Two of these sit low on a lifter's frame, 240 a year. Each ties a rail strip to the line and passes an end stop's blow into that strip. The strip is 40 mm wide and 11 mm thick. Measured down from its row of three M6 threads, which are 11 mm apart, it has a 6 mm dowel hole at 10 mm and ends at 19 mm. The stop, 40 mm square, bolts on in front, centred on the dowel, with screws 10 mm above and below it. An overrun presses the stop down with 6,000 N, 52 mm in front of the strip. The line offers an M6 thread 43 mm down, on a 30 mm square pad whose face stands 8 mm in front of the strip; its height varies by 2 mm either way.

The blow tries to tip the stop forward: 6,000 x 0.052 = 312 N m. What resists is the distance from the three threads down to the heel. I let the tab bear right down past the strip's end, so that distance is 19 mm and the screws share 16.4 kN, about 5.5 kN each. A foot ending 10 mm down would nearly double that.

The tab is milled from S355 flat bar, 40 x 68 x 18 mm, and zinc plated. The stop covers the two outer screws, so their heads are sunk 6.5 mm. The middle hole is plain and lets the stop's upper screw reach the strip. The stop's lower screw has its thread in the tab, and the dowel passes through a reamed hole between them.

Below the foot the back is cut away by 8 mm to meet the line's pad. A slot 12 mm long gives 2.7 mm of adjustment up and down.

The model, in build123d:

```python
"""Lower tab, drawn upside down: y runs down from the strip's row of three threads, z forward from the strip's face.

The stop's upper screw and its dowel pass through into the strip; its lower screw ends in the tab."""

from build123d import *

CLEAR = {3: 3.4, 4: 4.5, 5: 5.5, 6: 6.6, 8: 9}
SINK = {5: (9.5, 5.5), 6: (11, 6.5), 8: (14, 8.5)}
DOWEL_SLIP = 6.03
LEAD_IN = 0.5
TAB_W, TAB_L, TAB_T, TAB_R = 40, 68, 18, 3
TAB_FOOT, TAB_RELIEF = 20, 8
LOWER_FOOT = 35  # a lower tab bears down to the strip's end, as the heel of its stop
TAB_SCREWS = [(-11, 0), (11, 0)]
TAB_SLOT_Y, TAB_SLOT_L = 43, 12
STOP_PITCH = 20


def facing(way, x=0, y=0, z=0):
    """The plane through a point whose normal points that way; its own y is up on upright faces."""
    across, normal = {"+X": ((0, 1, 0), (1, 0, 0)), "-X": ((0, -1, 0), (-1, 0, 0)), "+Y": ((-1, 0, 0), (0, 1, 0)),
                      "-Y": ((1, 0, 0), (0, -1, 0)), "+Z": ((1, 0, 0), (0, 0, 1)), "-Z": ((1, 0, 0), (0, 0, -1))}[way]
    return Plane(origin=(x, y, z), x_dir=across, z_dir=normal)


def hole(diameter, depth):
    Cylinder(diameter / 2, depth, align=(Align.CENTER, Align.CENTER, Align.MAX), mode=Mode.SUBTRACT)


def screw_seat(size, through, sink=None):
    hole(CLEAR[size], through)
    hole(SINK[size][0], sink or SINK[size][1])


def fitted_hole(diameter, depth):
    """A reamed or bored hole with its lead-in."""
    hole(diameter, depth)
    Cone(diameter / 2, diameter / 2 + LEAD_IN, LEAD_IN, align=(Align.CENTER, Align.CENTER, Align.MAX), mode=Mode.SUBTRACT)


def outline(corners):
    """A face through corners (x, y) or (x, y, radius)."""
    with BuildSketch() as face:
        with BuildLine():
            Polyline(*[c[:2] for c in corners], close=True)
        make_face()
        for c in corners:
            if len(c) > 2:
                fillet(face.vertices().sort_by_distance((*c[:2], 0))[0], c[2])
    return face.sketch


def box_corners(x0, y0, x1, y1, *radius):
    return [(x0, y0, *radius), (x1, y0, *radius), (x1, y1, *radius), (x0, y1, *radius)]


TAB_OUTLINE = box_corners(-TAB_W / 2, -TAB_FOOT / 2, TAB_W / 2, TAB_L - TAB_FOOT / 2, TAB_R)
TAB_HOLES, TAB_DOWEL = [(0, 0), (0, STOP_PITCH)], (0, STOP_PITCH / 2)


def tab_blank(foot):
    with BuildPart() as tab:
        with BuildSketch():
            add(outline(TAB_OUTLINE))
            with Locations((0, TAB_SLOT_Y)):
                SlotOverall(TAB_SLOT_L, CLEAR[6], rotation=90, mode=Mode.SUBTRACT)
        extrude(amount=TAB_T)
        with Locations((0, foot - TAB_FOOT / 2, 0)):
            Box(TAB_W, TAB_L, TAB_RELIEF, align=(Align.CENTER, Align.MIN, Align.MIN), mode=Mode.SUBTRACT)
        with Locations((0, 0, TAB_T)), Locations(*TAB_SCREWS):
            screw_seat(6, TAB_T)
    return tab.part


with BuildPart() as tab:
    add(tab_blank(LOWER_FOOT))
    with Locations((0, 0, TAB_T)):
        with Locations(TAB_HOLES[0]):
            hole(CLEAR[6], TAB_T)
        with Locations(TAB_HOLES[1]):
            hole(6, TAB_T)
    with Locations(facing("-Z", *TAB_DOWEL)):
        fitted_hole(DOWEL_SLIP, TAB_T)

result = tab.part
```
